Design the arbor that takes a servo's drive from its second wheel to its third. Heights are from the lower bush's face.

- It turns in two blind bronze bushes, bore 2 mm with a 0.1 mm chamfer at the face, 1.4 mm long. Their faces are at 0 and 9.4 mm and also take the thrust. The room ends at -1.4 and 11.7 mm.
- The second wheel, 1.1 mm wide, sits on it from 1.2 to 2.3 mm and drives it without play. The wheel's hole is yours to define.
- Below that wheel, from 0.2 to 1.0 mm, the teeth of the first wheel pass 1.48 mm from the arbor's axis.
- It drives a wheel of module 0.3, 45 teeth, profile shift -0.4, from 7.1 to 9.1 mm, at a centre distance of 8.25 mm. The ratio is 4.5 : 1.

At stall it passes 0.16 N m for about a second; it turns at up to 1,500 rpm in grease. We build 12,000 a year.

A ratio of 4.5 : 1 against 45 teeth means ten teeth. They are shifted outward by 0.4 modules to match the wheel, which also thickens their roots. The tips are cut back 0.15 modules to keep a land.

Stall puts 0.16 N m / 1.5 mm = 107 N on a tooth, so the piece is 16MnCr5, turned, hobbed, case-hardened and ground. Pinion and trunnions are one piece; there is no room for a separate pin inside a 2.5 mm root circle.

The teeth run unbroken from the second wheel to the mesh. Below, they are turned down to 3.24 mm over 1.1 mm. These stubs press into a toothed hole in the wheel as keys, and the full teeth above form its shoulder. The hole has the stubs' flanks. It is 3.22 mm across its gaps, 0.02 mm less than the stubs, and 2.68 mm across its teeth, so it passes over the collar.

The trunnions are 1.97 mm, with a lead at each end. A 2.4 mm collar at both ends bears on the bush faces, outside their chamfers, with 0.1 mm of float. It stays under the root circle, clear of the hob, and 0.28 mm clear of the first wheel.

The model, in CadQuery:

```python
"""Second pinion. z = 0 is the foot of its full teeth, 2.3 mm above the lower bush's face.

The heights among the constants count from the servo's base; there that face is at 21.5.
"""

import math
import cadquery as cq

SECOND_WHEEL = (0.3, 42, -0.45, 22.7, 1.1)
SECOND_PINION = (0.3, 10, 0.4, 23.8, 6.8)
BACKLASH = 0.02
PRESSURE_ANGLE = 20
TIP_CUT = 0.15  # modules off the tips of the teeth, so that they keep a land
BUSH_BOSS_TOP = 21.5
BOSS_Z = 30.9
END_FLOAT = 0.1
REAR_BUSH = (3, 2)
PIN_PLAY, PIN_Z, PIN_TOP, PIN_LEAD, PIN_COLLAR = 0.03, 20.2, 32.7, (0.2, 0.4), 2.4  # the trunnions: play in the bush, lower and upper end, their leads; and the collar's diameter


def flank_point(module, teeth, shift, radius, way, k=0):
    """On the involute of tooth k, the first of which lies on +x."""
    pitch, angle = module * teeth / 2, math.radians(PRESSURE_ANGLE)
    thick, roll = module * (math.pi / 2 + 2 * shift * math.tan(angle)) - BACKLASH, math.acos(min(pitch * math.cos(angle) / radius, 1))
    turn = 2 * math.pi * k / teeth + way * (thick / 2 / pitch + math.tan(angle) - angle - math.tan(roll) + roll)
    return radius * math.cos(turn), radius * math.sin(turn)


def tip_diameter(module, teeth, shift=0, cut=0):
    return module * (teeth + 2 + 2 * shift - 2 * cut)


def teeth_outline(module, teeth, shift=0, cut=0, z=0):
    """Involute spur teeth."""
    gear, pitch = (module, teeth, shift), module * teeth / 2
    base, tip, root = pitch * math.cos(math.radians(PRESSURE_ANGLE)), tip_diameter(*gear, cut) / 2, pitch - module * (1.25 - shift)
    middle = (base + tip) / 2
    outline = cq.Workplane("XY", origin=(0, 0, z)).moveTo(*flank_point(*gear, root, -1))
    for k in range(teeth):
        outline = (
            outline.lineTo(*flank_point(*gear, base, -1, k))
            .threePointArc(flank_point(*gear, middle, -1, k), flank_point(*gear, tip, -1, k))
            .lineTo(*flank_point(*gear, tip, 1, k))
            .threePointArc(flank_point(*gear, middle, 1, k), flank_point(*gear, base, 1, k))
            .lineTo(*flank_point(*gear, root, 1, k))
            .lineTo(*flank_point(*gear, root, -1, k + 1))
        )
    return outline.close()


def stub_diameter(gear):
    """Inside its wheel a pinion's teeth are turned down by one module, and serve as keys."""
    return gear[0] * (gear[1] + 2 * gear[2])


def pinion(gear, its_wheel):
    """Its full teeth stand on z = 0; their stubs go through the wheel."""
    stub_z = its_wheel[3] - gear[3]
    blank = cq.Workplane("XY", origin=(0, 0, stub_z)).circle(stub_diameter(gear) / 2).extrude(its_wheel[4])
    stubs = teeth_outline(*gear[:3], z=stub_z).extrude(its_wheel[4]).intersect(blank)
    return teeth_outline(*gear[:3], TIP_CUT).extrude(gear[4]).union(stubs)


gear = SECOND_PINION
its_wheel = SECOND_WHEEL
bush = REAR_BUSH
collar = PIN_COLLAR

trunnions = (
    cq.Workplane("XY", origin=(0, 0, PIN_Z - gear[3]))
    .circle((bush[1] - PIN_PLAY) / 2)
    .extrude(PIN_TOP - PIN_Z)
    .edges("<Z")
    .chamfer(PIN_LEAD[0])
    .edges(">Z")
    .chamfer(PIN_LEAD[1])
)

# at both ends, where it bears on the flush bushes
collars = (
    cq.Workplane("XY", origin=(0, 0, BUSH_BOSS_TOP - gear[3]))
    .circle(collar / 2)
    .extrude(BOSS_Z - END_FLOAT - BUSH_BOSS_TOP)
)

result = pinion(gear, its_wheel).union(trunnions).union(collars)
```
